- Last gear of a toy's wheel drive; it turns the wheel's axle and must not slip on it.
- Datum: inner face of the axle's 3.4 mm collar, measured inward along the axle.
- Axle seat: 2 mm, knurled to 2.08, from 0 to 1.8 mm. The gear goes on from the inner end.
- Driving pinion: PA6, 9 teeth, module 0.3, 20° pressure angle, profile shift +0.3, from 0.3 to 2.3 mm, 5.4 mm away. Reduction 3 to 1.
- The case's cover lies level with the datum, with a 4.2 mm opening round the axle.
- The axle has end play: from this place it can move 0.2 mm outward and 0.1 mm inward, and it takes the gear with it.
- Other gears' teeth pass under this one, and can float up to 2.1 mm.
- Torque: 3 mN m rated, 6 peak, at up to 670 rpm, both ways.
- Needed: 400,000 a year, two a toy.

With a PA6 pinion as its mate, this gear is acetal. The 3 to 1 ratio gives 27 teeth, with a shift of -0.3 to suit the pinion. The backlash of 0.045 mm is taken here, because the pinion's tips have no thickness to spare.

The tooth force is the highest in the train, 6 / 4.05 = 1.5 N, so the face is 1.5 mm wide. A hub 3.8 mm across stands 0.3 mm above the teeth and meets the collar. It ends level with the cover's opening, so the teeth run 0.3 mm off the cover, and still 0.1 mm with the axle fully out.

The 1.96 mm bore is pressed over the knurl along 1.6 mm; the other 0.2 mm is a lead-in on the side that goes on first. The back is flat and 0.3 mm clear of the gears beneath at their highest, or 0.2 mm with the axle fully in, so the mould's pin-point gate can sit there, trimmed flush.

The part in CadQuery (millimetres):

```python
"""Output gear. z = 0 is its flat back, 1.8 mm inward of the brief's datum; z runs outward, and the hub meets the collar at z = 1.8."""

import math
import cadquery as cq

MODULE = 0.3
WHEEL_TEETH = 27
SHIFT = 0.3
DEDENDUM, ROOT_R = 1.25, 0.3  # modules
PRESSURE_ANGLE = 20
BACKLASH = 0.045  # all off the wheels' teeth, so that the pinions keep a tip land of 0.1
PRESS = 0.04
AXLE_SEAT_D = 2
OUTPUT_WIDTH, OUTPUT_HUB_D, OUTPUT_L = 1.5, 3.8, 1.8


def polar(radius, angle):
    return radius * math.cos(math.radians(angle)), radius * math.sin(math.radians(angle))


def gear_teeth(teeth, width, shift, thinning=0.0):
    """Involute teeth with rounded roots, the first on +x."""
    alpha, pitch_r = math.radians(PRESSURE_ANGLE), MODULE * teeth / 2
    base_r, tip_r, root_r = pitch_r * math.cos(alpha), pitch_r + MODULE * (1 + shift), pitch_r - MODULE * (DEDENDUM - shift)
    thickness = MODULE * (math.pi / 2 + 2 * shift * math.tan(alpha)) - thinning

    def half_angle(r):
        at = math.acos(min(base_r / r, 1))
        return math.degrees(thickness / (2 * pitch_r) + math.tan(alpha) - alpha - math.tan(at) + at)

    flank = [base_r + (tip_r - base_r) * t for t in (0, 0.1, 0.3, 0.6, 1)]
    root_half, step = half_angle(base_r), 360 / teeth
    outline = cq.Workplane("XY").moveTo(*polar(root_r, -root_half))
    for k in range(teeth):
        at = 360 * k / teeth
        rising = [polar(r, at - half_angle(r)) for r in flank]
        falling = [polar(r, at + half_angle(r)) for r in reversed(flank)]
        outline = (
            outline.lineTo(*rising[0])
            .spline(rising[1:], includeCurrent=True)
            .lineTo(*falling[0])
            .spline(falling[1:], includeCurrent=True)
            .lineTo(*polar(root_r, at + root_half))
            .threePointArc(polar(root_r, at + step / 2), polar(root_r, at + step - root_half))
        )
    return (
        outline.close()
        .extrude(width)
        .edges("|Z")
        .filter(lambda e: math.hypot(e.Center().x, e.Center().y) < root_r + 0.01)
        .fillet(ROOT_R * MODULE)
    )


hub = cq.Workplane("XY").circle(OUTPUT_HUB_D / 2).extrude(OUTPUT_L)

result = (
    gear_teeth(WHEEL_TEETH, OUTPUT_WIDTH, -SHIFT, BACKLASH)
    .union(hub)
    .faces(">Z")
    .workplane(origin=(0, 0, OUTPUT_L))
    .cskHole(AXLE_SEAT_D - PRESS, AXLE_SEAT_D + 0.3, 82)
)
```
